A robot track stands on levelling screws in a concrete pit. Please design the plate that goes under each pair.

- Datum: the floor anchor's axis, at floor level. The anchor is M20 and passes straight through your plate into the concrete; allow at least 2 mm of shift all round.
- Two M20 levelling screws stand on the plate, 50 mm to either side of the anchor along the track. Their flat ends are about 19 mm across.
- Each screw presses down with up to 30 kN, anchor pull included. Keep the concrete below 10 MPa.
- The steel beam above has its underside 20 mm over the floor, and must be able to come down 5 mm.
- The pit collects oil and damp.

We need 5,400 a year.

A screw end of 19 mm under 30 kN would press on bare concrete with about 106 MPa, so the plate's job is to spread that.

I make it 160 x 120 mm. Both screws together give 60,000 / (160 x 120 - 531) = 3.2 MPa on the floor. The long side lies along the track, which leaves 30 mm of plate beyond each screw's centre.

Thickness is 12 mm. If the floor presses back evenly, the section through the anchor hole sees about 250 MPa at its surface. S235 starts to yield at 235, but bears half as much again before the whole section gives. The plate also leaves 8 mm under the beam, more than the 5 mm asked for.

The 26 mm hole gives the M20 anchor 3 mm all round. The outline and hole are laser-cut in one go, with 10 mm corners. Nothing needs machining. Zinc plating protects it in the damp pit.

The model, in FreeCAD:

```python
"""Floor plate."""

import FreeCAD as App
import Part
from FreeCAD import Vector

Z, ORIGIN = Vector(0, 0, 1), Vector(0, 0, 0)

FLOOR_PLATE = (160, 120, 12)
ANCHOR_D = 26

length, width, thickness = FLOOR_PLATE
plate = Part.makeBox(length, width, thickness, Vector(-length / 2, -width / 2, 0))
corners = [e for e in plate.Edges if abs(e.CenterOfMass.z - thickness / 2) < 1e-3 and e.BoundBox.ZLength > thickness / 2]
plate = plate.makeFillet(10, corners)
plate = plate.cut(Part.makeCylinder(ANCHOR_D / 2, thickness, ORIGIN, Z))

result = plate
Part.show(result)
```
